Water must not get in under a motor's power socket. The socket is screwed to a flat, machined aluminium pad by two M2 screws, 22 mm apart on its long axis, whose holes are blind.

Measured from the socket's centre, its underside has a recess of 19.3 x 17.3 mm, 0.8 deep. From the middle of that recess a skirt of 15.0 x 13.0 goes down through a window in the pad, which is 15.6 x 13.6 at the surface. The socket has to seat hard on the pad, since its earth contact is clamped there.

The joint is to be IP65, at up to 95 C, with oil about. 30,000 a year.

FKM stands the heat and the oil, and a flat frame can be die-cut from sheet without a mould.

The sheet is 1 mm thick in a recess 0.8 deep, a squeeze of 20%. The recess sets it, however hard the screws are tightened.

The opening is 15.2 x 13.2, so the socket's skirt centres the gasket. The rim is 1.5 mm wide, and about 1.3 of it bears on the pad outside the window. That makes it 18.2 x 16.2 outside, smaller than the recess on purpose. Rubber moves but doesn't shrink: the gasket has 94 mm3 and the recess about 111, so it can bulge sideways and the socket still reaches the metal.

The model, in build123d:

```python
"""Power gasket."""

from build123d import *

POWER_WINDOW = (15.2, 13.2)
GASKET_T = 1
GASKET_RIM = 1.5
SIGNAL_GASKET_WINDOW = (10.5, 8.5)  # for the encoder socket's gasket, which isn't built here
POWER_GASKET, SIGNAL_GASKET = ([side + 2 * GASKET_RIM for side in window] for window in (POWER_WINDOW, SIGNAL_GASKET_WINDOW))
outside = POWER_GASKET
window = POWER_WINDOW

with BuildPart(mode=Mode.PRIVATE) as frame:
    with BuildSketch():
        RectangleRounded(*outside, 1.5)
        RectangleRounded(*window, 1.5, mode=Mode.SUBTRACT)
    extrude(amount=GASKET_T)

result = frame.part
```
